Background: a planetary gearbox in a robot's elbow rolls the forearm through this pinion. Distances run along its axis from the gearbox's front face.
- Gearbox shaft: 14 mm diameter from 6 to 35, with a 5 mm key from 8 to 33 whose top is 9 from the axis.
- Driven gear: 59 teeth, module 1.5, 20°, from 69 to 84, axis 60 mm away. Backlash in the pair 0.08.
- On that gear's axis turn two others: 76.5 mm across from 33 to 47, and 84 mm across from 51 to 65. Keep clear of both.
- A 30 mm bore surrounds it up to 18.
- A needle bearing for a 16 mm journal supports the far end from 88 to 100.
- It goes in, mounted on the gearbox, through a 52 mm hole.
- 40 N m rated, 61 N m peak, reversing, in grease.
- 300 a year.

Centres of 60 mm at module 1.5 mean 80 teeth together, so the pinion has 21, enough to avoid undercut. At peak the teeth carry 61 / 0.01575 = 3.9 kN. I turn and hob it from 16MnCr5, then case-harden and grind it.

The teeth run from 68 to 85, 1 mm past the gear on each side. Behind them a 26 mm shank passes the 84 mm gear with 5 mm to spare. It is also thinner than the 27.75 mm tooth root, so the hob runs out freely. A 16 mm journal on the far end runs in the needle bearing, close to the teeth, and takes most of their side force off the gearbox.

The bore is 13.98 mm, a shrink fit on the 14 mm shaft, with a slotted keyway as well, since the bore is blind and a broach can't pass through. A groove at its inner end is there for the slotting tool to run out, but as drawn, 19 mm across, it is too shallow: it reaches 9.5 mm from the axis, and the keyway's corners lie √(9.3² + 2.5²) = 9.63 mm out. It must be 20 mm across, which leaves 3 mm of steel round it. The steel over the keyway is 3.7 mm thick.

The part in build123d (millimetres):

```python
"""J4 pinion. The gearbox's front face lies at z = 106."""

import math
from collections import namedtuple
from build123d import *

UP = (0, 0, 1)
EDGE = 0.5
BACKLASH = 0.08
FINE_BACKLASH = 0.04
Keyway = namedtuple("Keyway", "width reach start end")
Turned = namedtuple("Turned", "outside inside grooves", defaults=((), ()))  # (diameter, z) outlines; grooves (from diameter, to diameter, z, z)
Teeth = namedtuple("Teeth", "module count start end backlash shift", defaults=(BACKLASH, 0))


def sin(angle):
    return math.sin(math.radians(angle))


def cos(angle):
    return math.cos(math.radians(angle))


def polar(radius, angle):
    return radius * cos(angle), radius * sin(angle)


def mirrored(half):
    return [*half, *((x, -y) for x, y in half[::-1] if y)]


def facing(way, x=0, y=0, z=0):
    return Plane((x, y, z), x_dir=(0, 1, 0) if abs(way[0]) == 1 else (1, 0, 0), z_dir=way)


def steps(start, *lands):
    """The outline of a stepped shaft or bore from (diameter, end) pairs."""
    starts = [start, *(end for _, end in lands)]
    return [point for (d, end), z in zip(lands, starts) for point in ((d, z), (d, end))]


Motor = namedtuple("Motor", "square plate pilot circle screw shaft shaft_length key key_top key_from key_to body length")
WRIST_MOTOR = Motor(60, 8, 50, 70, 5, 14, 30, 5, 9, 8, 26, 162, 162)  # 600 W
GEARBOX_SHAFT = 14
GEARBOX_OUT = 35
GEARBOX_SHOULDER = 6
GEARBOX_KEY_TO = 33
HK1612 = (16, 22, 12)


def tip(teeth):
    return teeth.module * (teeth.count + 2 + 2 * teeth.shift)


WRIST_MODULE = 1.5
DRIVE_R = 60
WHEEL_TEETH, GEAR_PLANES = (59, 54, 49), ((175, 190), (157, 171), (139, 153))  # J4, J5, J6: each pinion passes the gears behind its own
WHEELS = [Teeth(WRIST_MODULE, count, a, b, FINE_BACKLASH) for count, (a, b) in zip(WHEEL_TEETH, GEAR_PLANES)]
PINIONS = [Teeth(WRIST_MODULE, round(2 * DRIVE_R / WRIST_MODULE) - wheel.count, wheel.start - 1, wheel.end + 1, FINE_BACKLASH) for wheel in WHEELS]
MOTOR_FACE = 116
CASE_WEB = 194
UNIT_T = 10
GEARBOX_FACE, PINION_SHANK = MOTOR_FACE - UNIT_T, 26
PINION_FROM, PINION_SOCKET, PINION_BORE = GEARBOX_FACE + GEARBOX_SHOULDER, GEARBOX_FACE + GEARBOX_OUT + 3, GEARBOX_SHAFT - 0.02  # P6: shrunk on, over the key
PINION_KEYWAY = Keyway(WRIST_MOTOR.key, WRIST_MOTOR.key_top + 0.3, PINION_FROM, GEARBOX_FACE + GEARBOX_KEY_TO + 1)


def wrist_pinion(teeth):
    outside = steps(PINION_FROM, (PINION_SHANK, teeth.start), (tip(teeth), teeth.end), *([(PINION_SHANK, CASE_WEB - 2)] if teeth.end < CASE_WEB - 4 else []), (HK1612[0], CASE_WEB + HK1612[2]))
    return Turned(outside, [(PINION_BORE, PINION_FROM), (PINION_BORE, PINION_SOCKET), (0, PINION_SOCKET)], [(PINION_BORE, 19, PINION_KEYWAY.end, PINION_KEYWAY.end + 3)])


def outline(points, plane=Plane.XY, corner=0):
    shape = Face(Wire.make_polygon([(x, y, 0) for x, y in points]))
    return plane * (shape.fillet_2d(corner, shape.vertices()) if corner else shape)


def chamfered(points):
    """A half section (diameter, z), drawn anticlockwise, with its square outside corners broken."""
    broken = []
    for before, point, after in zip(points[-1:] + points, points, points[1:] + points[:1]):
        u, v = Vector((point[0] - before[0]) / 2, point[1] - before[1]), Vector((after[0] - point[0]) / 2, after[1] - point[1])
        size = min(EDGE, 0.4 * u.length, 0.4 * v.length)
        if point[0] and size > 0.25 and u.normalized().cross(v.normalized()).Z > 0.999:
            broken += [(point[0] + 2 * size * w.X, point[1] + size * w.Y) for w in (-u.normalized(), v.normalized())]
        else:
            broken.append(point)
    return broken


def eased(outside):
    """A step too low for a chamfer becomes a short cone that leads a bearing on."""
    points = list(outside)
    for k, (a, b) in enumerate(zip(outside, outside[1:])):
        if a[1] == b[1] and abs(a[0] - b[0]) < 1.5:
            low = k if a[0] < b[0] else k + 1
            points[low] = (points[low][0], a[1] + (1 if low > k else -1))
    return points


def half_section(turned):
    low, high = turned.outside[0][1], turned.outside[-1][1]
    inside = list(turned.inside) or [(0, low)]
    return chamfered([*eased(turned.outside), *([(0, high)] if inside[-1][1] < high else []), *inside[::-1]])


def spin(points, plane=Plane.XY, mode=Mode.ADD, arc=360):
    """Revolves (diameter, height) points about the plane's z."""
    section = outline([(d / 2, h) for d, h in points], Plane(plane.origin, plane.x_dir, -plane.y_dir))
    return revolve(section, Axis(plane.origin, plane.z_dir), arc, mode=mode)


def band(inner, outer, start, end):
    return [(inner, start), (outer, start), (outer, end), (inner, end)]


def turn(turned):
    spin(half_section(turned))
    for groove in turned.grooves:
        spin(band(*groove), mode=Mode.SUBTRACT)


def keyway(cut):
    extrude(outline(mirrored([(0, cut.width / 2), (cut.reach, cut.width / 2)]), facing(UP, z=cut.start)), cut.end - cut.start, UP, mode=Mode.SUBTRACT)


def half_tooth(module, count, radius, backlash, shift=0):
    """Half of the angle that a 20 degree involute tooth takes at this radius."""
    pitch = module * count / 2
    press = math.acos(min(pitch * cos(20) / radius, 1))
    thickness = module * (math.pi / 2 + 2 * shift * math.tan(math.radians(20))) - backlash
    return math.degrees(thickness / (2 * pitch) + math.tan(math.radians(20)) - math.radians(20) - math.tan(press) + press)


def cut_teeth(teeth):
    """Spur teeth, with the middle of a tooth on +x."""
    pitch, step = teeth.module * teeth.count / 2, 360 / teeth.count
    root, top = (pitch + (rise + teeth.shift) * teeth.module for rise in (-1.25, 1.1))
    foot = max(root, pitch * cos(20))
    flank = [(r, half_tooth(teeth.module, teeth.count, r, teeth.backlash, teeth.shift)) for r in (foot, (foot + top) / 2, top)]
    left, right = [polar(r, a) for r, a in flank], [polar(r, step - a) for r, a in flank]
    floor = [polar(root, flank[0][1]), polar(root, step - flank[0][1])]
    straight = [(left[2], right[2]), floor] + [(floor[0], left[0]), (floor[1], right[0])] * (foot > root)
    gap = Face(Wire([Edge.make_three_point_arc(*left), Edge.make_three_point_arc(*right), *(Edge.make_line(a, b) for a, b in straight)]))
    extrude([Pos(0, 0, teeth.start) * Rot(0, 0, k * step) * gap for k in range(teeth.count)], teeth.end - teeth.start, UP, mode=Mode.SUBTRACT)


teeth = PINIONS[0]

with BuildPart() as pinion:
    turn(wrist_pinion(teeth))
    keyway(PINION_KEYWAY)
    cut_teeth(teeth)

result = pinion.part
```
